In a spring-applied holding brake, a friction disc is squeezed with 80 N against a fixed plate, which is to be designed here. The disc rubs between 30.5 and 36.5 mm diameter, and the brake holds 1.07 Nm. The plate lies flat on an aluminium wall inside a 47.6 mm bore, and a toothed hub of 14 mm diameter turns 0.4 mm deep in its middle. About the shaft axis, three spacers at 21 mm radius and 60, 180 and 300 degrees end in studs of 3.83 mm diameter and 1.9 mm length, which must hold the plate before the brake is mounted and let its M2.5 screws through to the wall; a fixed 2.5 mm pin at the same radius and 135 degrees sets its angle. Expect 100 °C and some damp. 10,000 a year.

The wall behind carries the 80 N, so the plate only has to be flat and thick enough for the studs. It is blanked from DC01 steel, ground on both faces and zinc plated against damp.

Thickness is 2 mm. The 1.9 mm studs then end 0.1 mm below the back face, and the plate still lies flat on the wall. Their three holes are reamed to 3.8 mm, which gives 0.03 mm of press and keeps the brake together on the bench.

The outside is 47.2 mm, 0.2 mm clear of the bore all round, so the plate never fights whatever centres the brake. The 15 mm bore clears the hub by 0.5 mm. The pin's hole is 2.55 mm, close enough to set the angle yet easy to slide on. At 135 degrees the pin allows the plate only one position on the wall. The three even studs do not: the plate can be pressed onto them turned by 120 degrees, and the whole brake then goes in turned. The bench fixture therefore needs a pin at 135 degrees too, and a hole for the single pin on the back of the brake's body, so that the body with the studs cannot sit turned either.

The part in CadQuery (millimetres):

```python
"""Brake plate."""

from math import cos, radians, sin
import cadquery as cq

CLOCKING_PLAY = 0.1  # the pin's hole takes half of it
PIN_D = 2.5
PLATE_D, PLATE_BORE = 47.2, 15
PLATE_T = 2
BRAKE_R = 21
BRAKE_SCREW_ANGLE, BRAKE_PIN_ANGLE = 60, 135
SPACER_END_D = 3.8


def polar(radius, angle):
    return radius * cos(radians(angle)), radius * sin(radians(angle))


THIRDS = (0, 120, 240)
BRAKE_SCREWS = [polar(BRAKE_R, BRAKE_SCREW_ANGLE + angle) for angle in THIRDS]
BRAKE_PIN = polar(BRAKE_R, BRAKE_PIN_ANGLE)

plate = (
    cq.Workplane("XY")
    .circle(PLATE_D / 2)
    .circle(PLATE_BORE / 2)
    .extrude(PLATE_T)
)
screw_holes = (
    cq.Workplane("XY")
    .pushPoints(BRAKE_SCREWS)
    .circle(SPACER_END_D / 2)
    .extrude(PLATE_T)
)
pin_hole = (
    cq.Workplane("XY")
    .pushPoints([BRAKE_PIN])
    .circle((PIN_D + CLOCKING_PLAY / 2) / 2)
    .extrude(PLATE_T)
)

result = plate.cut(screw_holes).cut(pin_hole)
```
